Grippers bolt to this piece at the end of a packing robot's wrist. Its upper side meets a reducer's turning output, which has six M6 threads on a 36 circle, a 20 mm pilot standing 4 out, and an 8 mm pin hole 32 off the axis. The tool face lies 30 below that output and follows ISO 9409-1-80-6-M8: six M8 on an 80 circle, a 50 centring bore and an 8 mm pin hole on the same circle. Tools may also locate on an outside diameter of 100. The load is 300 N, up to 300 mm off the axis, with 117 N m of turning torque at peaks. Renters change tools often, and the wrist is washed down. 300 are needed a year.

Frequent tool changes wear threads and locating bores, so I use steel rather than aluminium. Blackened C45 would be hard enough, but blackening keeps rust off only while it is oiled, and washing takes the oil away: the locating bores, the threads and the rim would rust. So the steel is stainless 1.4057, quenched and tempered to 800 MPa, which is no softer than C45 and needs no blackening. The piece is round, 100 by 30, so it is turned, then drilled and left bright. Stainless threads seize more readily, though, so the tool's screws go in with anti-seize paste at every change, and the renters' instructions must say so.

The screws to the reducer have to disappear below the tool face. Behind the 50 centring bore, 8 deep, the hole goes on at 47 to a depth of 15. Six M6 heads on the 36 circle reach out to 46 and sit in it. The 15 mm of steel left under them is drilled 6.6, with a 20 bore for the pilot.

Six M6 of class 10.9, at about 13 kN each, hold 6 × 13,000 × 0.12 × 0.018 = 168 N m by friction. That covers the 117 N m peak, so the pin in the reamed hole at 32 only sets the angle.

The M8 threads are 16 deep, two diameters, for hard use. The rim has one more M8 thread.

CAD program (CadQuery, mm):

```python
"""Tool flange. The tool face is z = 0, and the reducer's output meets the upper side at z = 30.
Stainless steel 1.4057, quenched and tempered to 800 MPa, left bright. The tool's screws go in with anti-seize paste."""

from math import cos, radians, sin, tan
import cadquery as cq


def polar(r, angle):
    return r * cos(radians(angle)), r * sin(radians(angle))


FLANGE_D = 100
FLANGE_THICK = 30
PITCH = {3: 0.5, 4: 0.7, 5: 0.8, 6: 1, 8: 1.25, 10: 1.5, 12: 1.75}
CLEARANCE = {3: 3.4, 4: 4.5, 5: 5.5, 6: 6.6, 8: 9, 10: 11, 12: 13.5}
DRILL_POINT = 140


def tapped(d, depth):
    pitch = PITCH[d]
    return removed(d, depth, round(d - pitch + 0.01, 1), round(2.5 * pitch, 1))


def reamed(d, depth):
    return removed(d, depth, d - 0.2, 1.5)


def removed(d, depth, drill, beyond):
    """The metal that a blind hole takes away, from the origin along +z."""
    r, core, end = d / 2, drill / 2, depth + beyond
    tip = end + core / tan(radians(DRILL_POINT / 2))
    return (
        cq.Workplane("XZ")
        .polyline([(0, -2), (r, -2), (r, depth), (core, depth), (core, end), (0, tip)])
        .close()
        .revolve(360, (0, 0, 0), (0, 1, 0))
        .val()
    )


FLANGE_RECESS, OUTPUT_CIRCLE, OUTPUT_PILOT, OUTPUT_DOWEL = 15, 36, 20, -32
FLANGE_PLUG = cq.Plane(
    origin=(*polar(FLANGE_D / 2, 60), FLANGE_THICK / 2),
    xDir=(0, 0, 1),
    normal=(*polar(-1, 60), 0),
)
CHAMFER = 1

outside, pilot = FLANGE_D / 2, OUTPUT_PILOT / 2
TOOL_FLANGE = [
    (outside - CHAMFER, 0),
    (outside, CHAMFER),
    (outside, FLANGE_THICK - CHAMFER),
    (outside - CHAMFER, FLANGE_THICK),
    (pilot + CHAMFER, FLANGE_THICK),
    (pilot, FLANGE_THICK - CHAMFER),
    (pilot, FLANGE_RECESS + CHAMFER),
    (pilot + CHAMFER, FLANGE_RECESS),
    (23.5, FLANGE_RECESS),
    (23.5, 8 + CHAMFER),
    (23.5 + CHAMFER, 8),
    (25, 8),
    (25, CHAMFER),
    (25 + CHAMFER, 0),
]

part = cq.Workplane("XZ").polyline(TOOL_FLANGE).close().revolve(360, (0, 0, 0), (0, 1, 0))

# tool side
tool_screw = tapped(8, 16)
tool_screws = (
    cq.Workplane("XY")
    .polarArray(40, 30, 360, 6)
    .eachpoint(lambda loc: tool_screw.moved(loc), True)
)
part = part.cut(tool_screws).cut(reamed(8, 10).moved(cq.Location((40, 0, 0))))

# output side
part = (
    part.copyWorkplane(cq.Workplane("XY", origin=(0, 0, FLANGE_THICK)))
    .polarArray(OUTPUT_CIRCLE / 2, 0, 360, 6)
    .hole(CLEARANCE[6], FLANGE_THICK - FLANGE_RECESS)
)
dowel = cq.Plane(origin=(OUTPUT_DOWEL, 0, FLANGE_THICK), xDir=(1, 0, 0), normal=(0, 0, -1))
part = part.cut(reamed(8, 13).moved(dowel.location))

# plug in the rim
part = part.cut(tapped(8, 11).moved(FLANGE_PLUG.location))

result = part
```
